This part covers the left drive wheel of a robot vacuum, carries its swinging arm and limits the swing. Datum: robot centre on the floor, x to the left, y forward, mm.

- Wheel: 65 x 17, centred at (117, -12, 32.5) when up.
- Arm: pivots at y 57.6, z 44, and drops 26°. Its inner collar is 28.4 across at x 87 to 91; its outer boss takes a 4 mm pin at x 127. Its case has radius 16.7 round the axle.
- Arm's lever: 7 wide, 29 long, at x 96 to 100, with a peg out to x 109. It leans 13° forward when the wheel is up.
- Spring: pulls 14 N forward at x 97, z 73.8, from y -20.
- Drop switch: two 2 mm holes, 6.5 apart, at (112.5, 42.8).
- Chassis: four bosses for 2.9 mm thread-forming screws, tops at z 19, at (98, -53), (120, -53), (134, -2), (134, 45); the first and the last carry a locating spigot, 4.6 across and 1 high. The cradle's lower half is there too.
- Another drive needs the space ahead of y 66 below z 33. The deck above is at z 75.5, or 77.3 over the spring.

The wheel may carry 27 N. Quantity: 50,000 a year.

Pivot, spring anchor and both stops belong in one piece, so that their positions don't add up errors. I mould it in PA6-GF30 for stiffness under the spring's constant pull.

It is a hood with 2.2 mm walls and a 2 mm roof, which leaves 1.5 mm above the raised wheel. The inner wall has an open-bottomed saddle that closes over the arm's collar. The outer wall is thickened to 4 mm where it grips the pivot pin.

A rib hangs from the roof to z 48.9 and stops the arm as the wheel comes up. The lever passes through a slot in the roof, and the slot's rear end stops the drop.

The spring hooks on a 4 mm peg. At its root 14 N × 5.3 mm gives 74 N mm, or 12 MPa. Two small pins behind the slot locate the switch, and glue holds it down.

The front is cut away below z 33 for the neighbouring drive.

The model, in CadQuery:

```python
"""Left wheel housing. Here +x is the robot's right, against the brief's x: the part is drawn as the right one, then mirrored to negative x."""

import math
import cadquery as cq

DRAFT, SHUT_OFF = 0.6, 3  # of walls, and of edges along which the mould's halves meet
WALL, THIN = 2.5, 2
GRIP = 0.99
SIDES = (-1, 1)  # left, right
CLEAR = 3.2
SPIGOT_D = 4.6
SPIGOT_H = 1
SEAT = 19  # top of the rims and bosses that carry the drives
MODULE = 0.6
PINION_TEETH = 12
IDLER_TEETH = 20
WHEEL_STAGES = [(15, IDLER_TEETH), (IDLER_TEETH, 27), (PINION_TEETH, 33), (PINION_TEETH, 39), (PINION_TEETH, 45)]  # 60:1
CASE_R = 14.3
CASE_END_R = 16.7
CASE_SPLIT = 5


def gear_axes(stages):
    """Distance of each shaft of a straight train from the motor."""
    return [sum(MODULE * (a + b) / 2 for a, b in stages[:k]) for k in range(len(stages) + 1)]


def polar(r, angle, centre=(0, 0)):
    return centre[0] + r * math.cos(math.radians(angle)), centre[1] + r * math.sin(math.radians(angle))


WHEEL_D = 65
AXLE_Y = -12  # behind the middle, so that the caster carries nearly a fifth of the weight
WHEEL_AXES, ARM_X, PIVOT_Z, DROOP = gear_axes(WHEEL_STAGES), 91, 44, 26
ARM_TILT = math.degrees(math.asin((PIVOT_Z - WHEEL_D / 2) / WHEEL_AXES[-1]))
PIVOT_Y = AXLE_Y + polar(WHEEL_AXES[-1], ARM_TILT)[0]
LEVER_L, LEVER_W, LEVER_T, PEG_D, PIVOT_PIN = 29, 7, 4, 4, 4
LEVER_TIP = polar(LEVER_L, 90 - DROOP / 2, (PIVOT_Y, PIVOT_Z))
HOOD_IN, HOOD_OUT, HOOD_REAR, HOOD_FRONT, HOOD_TOP, HOOD_WALL = 88, 130, AXLE_Y - 37.2, 74.9, 68.5, 2.2
HOOD_STEP_Y = 66
HOOD_STEP_Z = 33
HOOD_SCREWS = [(98, AXLE_Y - 41), (120, AXLE_Y - 41), (134, -2), (134, 45)]
LEVER_X, SPRING_X = ARM_X + CASE_SPLIT + LEVER_T / 2, ARM_X + CASE_SPLIT + THIN / 2
SPRING_ROOF = 77.3
ANCHOR_Y = -20
SWITCH_T, SWITCH_HOLES, SWITCH_HINGE, SWITCH_REACH, SWITCH_LIFT, SWITCH_PRESS = 5.8, 6.5, (-5.4, 5.3), 10.8, 12.5, 8.6
SWITCH_PRESSED = polar(SWITCH_REACH, SWITCH_LIFT - SWITCH_PRESS, SWITCH_HINGE)[1] + 0.15
DROP_SWITCH = (112.5, 2 * PIVOT_Y - LEVER_TIP[0] - PEG_D / 2 - SWITCH_PRESSED)


def box(x0, x1, y0, y1, z0, z1, r=0, draft=DRAFT):
    """A block from z0 to z1, its upright edges rounded, narrowing by the draft on its way."""
    outline = cq.Sketch().rect(x1 - x0, y1 - y0)
    if r:
        outline = outline.vertices().fillet(r)
    return (
        cq.Workplane("XY", origin=((x0 + x1) / 2, (y0 + y1) / 2, z0))
        .placeSketch(outline)
        .extrude(z1 - z0, taper=draft)
    )


def discs(d, places, z0, z1, draft=DRAFT):
    return cq.Workplane("XY", origin=(0, 0, z0)).pushPoints(places).circle(d / 2).extrude(z1 - z0, taper=draft)


def taper(height, draft=DRAFT):
    """What the draft takes off a side over a height."""
    return height * math.tan(math.radians(draft))


HOOD_SPIGOTS = HOOD_SCREWS[::3]


def collar_slot():
    r = CASE_R + 0.05
    foot = r + taper(PIVOT_Z - (SEAT - 1), SHUT_OFF)
    return (
        cq.Workplane("YZ", origin=(HOOD_IN - 3, 0, 0))
        .moveTo(PIVOT_Y - foot, SEAT - 1)
        .lineTo(PIVOT_Y + foot, SEAT - 1)
        .lineTo(PIVOT_Y + r, PIVOT_Z)
        .threePointArc((PIVOT_Y, PIVOT_Z + r), (PIVOT_Y - r, PIVOT_Z))
        .close()
        .extrude(7)
    )


def hood_step():
    """The room that the side drive takes under the hood's front."""
    return box(HOOD_IN - 3, HOOD_OUT + 5, HOOD_STEP_Y - 0.6, HOOD_FRONT + 3, SEAT - 1, HOOD_STEP_Z, draft=SHUT_OFF)


def make_right_wheel_housing():
    roof, stop_y = HOOD_TOP - THIN, AXLE_Y - 5
    stop_z = WHEEL_D / 2 + math.sqrt((CASE_END_R - 0.02) ** 2 - (stop_y - AXLE_Y + 1.8) ** 2)
    droop_stop = PIVOT_Y - (HOOD_TOP - PIVOT_Z) * math.tan(math.radians(DROOP / 2)) - LEVER_W / 2 / math.cos(math.radians(DROOP / 2))

    housing = box(HOOD_IN, HOOD_OUT, HOOD_REAR, HOOD_FRONT, SEAT, HOOD_TOP, 6)
    housing = housing.union(box(HOOD_OUT - 2, HOOD_OUT + 1.8, PIVOT_Y - 5, PIVOT_Y + 5, SEAT, PIVOT_Z + 5, 1))
    for x, y in HOOD_SCREWS:
        if y < HOOD_REAR:
            lug = box(x - 4, x + 4, y - 4, y + 5, SEAT, SEAT + WALL, 2)
        else:
            lug = box(x - 5, x + 4, y - 4, y + 4, SEAT, SEAT + WALL, 2)
        housing = housing.union(lug)

    room = box(HOOD_IN + HOOD_WALL, HOOD_OUT - HOOD_WALL, HOOD_REAR + HOOD_WALL, HOOD_FRONT - HOOD_WALL, SEAT, roof, 3.8)
    housing = housing.cut(room.faces(">Z").edges().fillet(THIN / 2))
    housing = housing.cut(collar_slot()).cut(hood_step())

    housing = housing.cut(discs(CLEAR, HOOD_SCREWS, SEAT, SEAT + WALL, 0))
    housing = housing.cut(discs(SPIGOT_D + 0.15, HOOD_SPIGOTS, SEAT, SEAT + SPIGOT_H + 0.1, 10))
    pivot_hole = (
        cq.Workplane("YZ", origin=(HOOD_OUT - 4, 0, 0))
        .moveTo(PIVOT_Y, PIVOT_Z)
        .circle(PIVOT_PIN * GRIP / 2)
        .extrude(7)
    )
    housing = housing.cut(pivot_hole)

    # its rear end stops the drop
    housing = housing.cut(box(LEVER_X - 2.6, LEVER_X + 11.7, droop_stop, LEVER_TIP[0] + 4.3, roof, HOOD_TOP, draft=0))
    # the arm rides on this rib
    housing = housing.union(box(LEVER_X - 1.2, LEVER_X + 1.2, stop_y - 6, stop_y + 2, roof, stop_z))
    # for the spring's other hook
    housing = housing.union(discs(PEG_D, [(SPRING_X, ANCHOR_Y)], HOOD_TOP, SPRING_ROOF - 0.5))
    switch_pins = [(DROP_SWITCH[0] + s * SWITCH_HOLES / 2, DROP_SWITCH[1]) for s in SIDES]
    return housing.union(discs(1.95, switch_pins, HOOD_TOP, HOOD_TOP + SWITCH_T - 1))


result = make_right_wheel_housing().mirror("YZ")
```
